We need a right-handed propeller for a flooded, direct-drive underwater thruster.

1. Thrust: about 50 N ahead at no more than 0.5 N m, up to 3,800 rpm, and useful thrust astern.
2. It runs in a 77.6 mm bore.
3. The motor's turning bell is 36 mm across and reaches from 4 to 28 mm behind the fixed motor base. Its rear face has two M3 threads, 4 mm deep, 9 mm either side of the axis, and a 4.95 mm shaft end standing out 2 mm.
4. The bell's rear face also has two 5 mm flushing holes on a 10 mm radius, square to the screws. They must stay open.
5. The motor base ends in a 40 mm hub at 0 mm, but its four fixed arms reach back to 8 mm near the bore. A fixed tail cone, also 40 mm, starts at 32 mm. Its front is hollow, 35 mm across at the mouth, which leaves room for the heads of the propeller's screws.
6. Sand and sea water will get in.
7. 90 a year.

The bell takes up the middle of the thruster, so I put the hub over it: 40 mm outside, level with the fixed parts before and behind, and 36.3 mm inside. It runs from 1 to 30.5 mm and touches neither neighbour.

Twisted blades on a thin hub suit sintering in PA12, with no mould for 90 a year. Three blades reach 76 mm, leaving 0.8 mm at the tips. The pitch is 86 mm, and the sections are plain ellipses, alike at both edges, so they also work astern.

At the hub the blade is about 25 mm wide and 3.3 mm thick. A third of the thrust, with its share of torque, bends it to less than 10 MPa.

Two M3 screws through the 2.5 mm end wall drive it. At 0.5 N m each carries 28 N. A 5.3 mm hole clears the shaft, and two 5 mm holes continue the flushing passages.

CAD program (FreeCAD, mm):

```python
"""Right propeller."""

import math
import FreeCAD as App
import Part
from FreeCAD import Vector

CLEAR = {2.5: 2.9, 3: 3.4, 4: 4.5, 5: 5.5, 6: 6.6}  # clearance holes, ISO 273
PROP_D, PROP_PITCH, BLADE_Z = 76, 86, 18
BLADE = [(15, 21, 3.6), (28, 32, 2.8), (39, 25, 2.2)]  # radius, chord, thickness
HUB_D = 40
BELL_D = 36
BELL_Z = (4, 28)
PROP_END = 2.5
PROP_SCREWS = [(-9, 0), (9, 0)]
COLLAR_BORE = 5
TAIL_Z = (32, 62)
PRINT_FIT = 0.3
CENTRE = (0, 0)


def boss(d, low, high, spot=CENTRE):
    x, y = spot
    return Part.makeCylinder(d / 2, high - low, Vector(x, y, low))


def hole(shape, d, low, high, spots=(CENTRE,)):
    for spot in spots:
        shape = shape.cut(boss(d, low, high, spot))
    return shape


def polar(radius, angles):
    return [(radius * math.cos(math.radians(a)), radius * math.sin(math.radians(a))) for a in angles]


def make_right_propeller():
    sections = []
    for radius, chord, thickness in BLADE:
        pitch = math.atan(PROP_PITCH / (2 * math.pi * radius))
        centre = Vector(radius, 0, BLADE_Z)
        along = Vector(0, math.cos(pitch), math.sin(pitch))
        across = Vector(0, -math.sin(pitch), math.cos(pitch))
        ellipse = Part.Ellipse(centre + along * (chord / 2), centre + across * (thickness / 2), centre)
        sections.append(Part.Wire([
            Part.ArcOfEllipse(ellipse, start, start + math.pi).toShape()
            for start in (0, math.pi)  # back and face
        ]))
    blade = Part.makeLoft(sections, True, False)

    propeller = boss(HUB_D, 1, BELL_Z[1] + PROP_END)
    for angle in (60, 180, 300):
        turned = blade.rotated(Vector(0, 0, 0), Vector(0, 0, 1), angle)
        propeller = propeller.fuse(turned.common(boss(PROP_D, 0, TAIL_Z[0])))
    propeller = hole(propeller, BELL_D + PRINT_FIT, 1, BELL_Z[1])
    propeller = hole(propeller, COLLAR_BORE + PRINT_FIT, 0, TAIL_Z[0])
    propeller = hole(propeller, CLEAR[3], 0, TAIL_Z[0], PROP_SCREWS)
    propeller = hole(propeller, 5, 0, TAIL_Z[0], polar(10, (90, 270)))  # sand is flushed out here
    return propeller


result = make_right_propeller()
Part.show(result)
```
